In an optical encoder, this part carries the main board above the housing, holds the lamp over the code disc and keeps dust out. Heights are from the housing's face, with the shaft's axis as centre.

The housing's rim is 41.9 mm across, with a step 1 mm down outside it. The main board, 44.6 mm across, lies at 10 mm. Three M2 screws pass through it to the housing at a radius of 19 mm, at 0°, 120° and 240°. The glass disc turns between 2.4 and 3.4 mm and is 32 mm across.

The lamp is 3 mm thick and 5.2 mm long, with a 3.8 mm flange 1 mm thick. It hangs from the board at x = -13.5 mm, pointing down. Eleven pins at 1.27 mm pitch rise to the board at x = -18.3 mm.

Stay within a radius of 25 mm. It is about 100 °C inside. 30,000 a year.

Everything here is a matter of position at 100 °C, so I mould it in polycarbonate, which keeps its shape there.

The wall is about 1.5 mm thick and 45 mm across. It reaches 0.9 mm down round the housing's rim with 0.05 mm of play, which centres the ring and closes the joint to dust. Three bosses carry the screws through to the housing and support the board. They clear the disc by about 0.5 mm.

On the lamp's side, a shelf 1.5 mm thick lies under the board. A short sleeve below it guides the lamp in a 3.1 mm bore, and a seat 1.5 mm deep takes the flange. The lens then ends 0.9 mm above the glass. A slot in the shelf passes the eleven pins.

The ring and its bosses are drafted, and the mould parts at the face under the board. The cavity forms the lamp's seat and the screw holes, so they keep their places to each other.

The part in CadQuery (millimetres):

```python
"""Holder ring."""

from math import cos, radians, sin
import cadquery as cq

ENCODER_D = 45
HOUSING_STEP = 1
M2_CLEAR = 2.2
TRACK_R = 13.5
HOLDER_H, HOLDER_WALL, HOLDER_CIRCLE, HOLDER_BOSS_D, LAMP_SINK = 10, 1.5, 38, 5, 1.5
HEADER_X = -18.3
HEADER_PINS = 11
HEADER_PITCH = 1.27


def polar(radius, angle):
    return radius * cos(radians(angle)), radius * sin(radians(angle))


def ring_of(circle, count, start):
    return [polar(circle / 2, start + 360 * k / count) for k in range(count)]


HOLDER_SCREWS = ring_of(HOLDER_CIRCLE, 3, 0)


def section(points):
    """Half a section (radius, z), to be revolved about Z."""
    return cq.Workplane("XZ").polyline(points).close()


def make_holder_ring():
    """Dust ring between housing and main board, with the lamp's seat; z = 0 on the housing's face."""
    outer, inner, shelf = ENCODER_D / 2, ENCODER_D / 2 - HOLDER_WALL, HOLDER_H - HOLDER_WALL
    ring = section([(inner, -HOUSING_STEP + 0.1), (outer - 0.1, -HOUSING_STEP + 0.1), (outer + 0.05, HOLDER_H), (inner - 0.15, HOLDER_H), (inner, 0)]).revolve(360, (0, 0, 0), (0, 1, 0))
    bosses = (
        cq.Workplane("YX", origin=(0, 0, HOLDER_H))
        .pushPoints([(y, x) for x, y in HOLDER_SCREWS])
        .circle(HOLDER_BOSS_D / 2 + 0.1)
        .extrude(HOLDER_H, taper=0.7)
    )
    # shelf and lamp seat
    shelf_plate = (
        cq.Workplane("XY", origin=(0, 0, shelf))
        .circle(inner + 0.5)
        .extrude(HOLDER_WALL)
        .intersect(
            cq.Workplane("XY", origin=(-TRACK_R + 4 - ENCODER_D / 2, 0, HOLDER_H))
            .box(ENCODER_D, HEADER_PINS * HEADER_PITCH + 5, 4 * HOLDER_WALL)
        )
    )
    lamp_seat = cq.Workplane(obj=cq.Solid.makeCone(2.6, 2.7, 3.3, pnt=cq.Vector(-TRACK_R, 0, shelf - 3.3)))
    header_slot = (
        cq.Workplane("XY", origin=(HEADER_X - 0.1, 0, HOLDER_H))
        .box(1.6, HEADER_PINS * HEADER_PITCH + 0.8, 2 * HOLDER_WALL)
    )
    screw_hole = cq.Solid.makeCone(M2_CLEAR / 2, M2_CLEAR / 2 + 0.11, HOLDER_H)
    screw_holes = (
        cq.Workplane("XY")
        .pushPoints(HOLDER_SCREWS)
        .eachpoint(lambda loc: screw_hole.moved(loc), True)
    )
    return (
        ring.union(bosses)
        .union(shelf_plate)
        .union(lamp_seat)
        .copyWorkplane(cq.Workplane("XY", origin=(-TRACK_R, 0, HOLDER_H)))
        .pushPoints([(0, 0)])
        .cboreHole(2 * 1.55, 2 * 2.05, LAMP_SINK, HOLDER_H)
        .cut(header_slot)
        .cut(screw_holes)
    )


result = make_holder_ring()
```
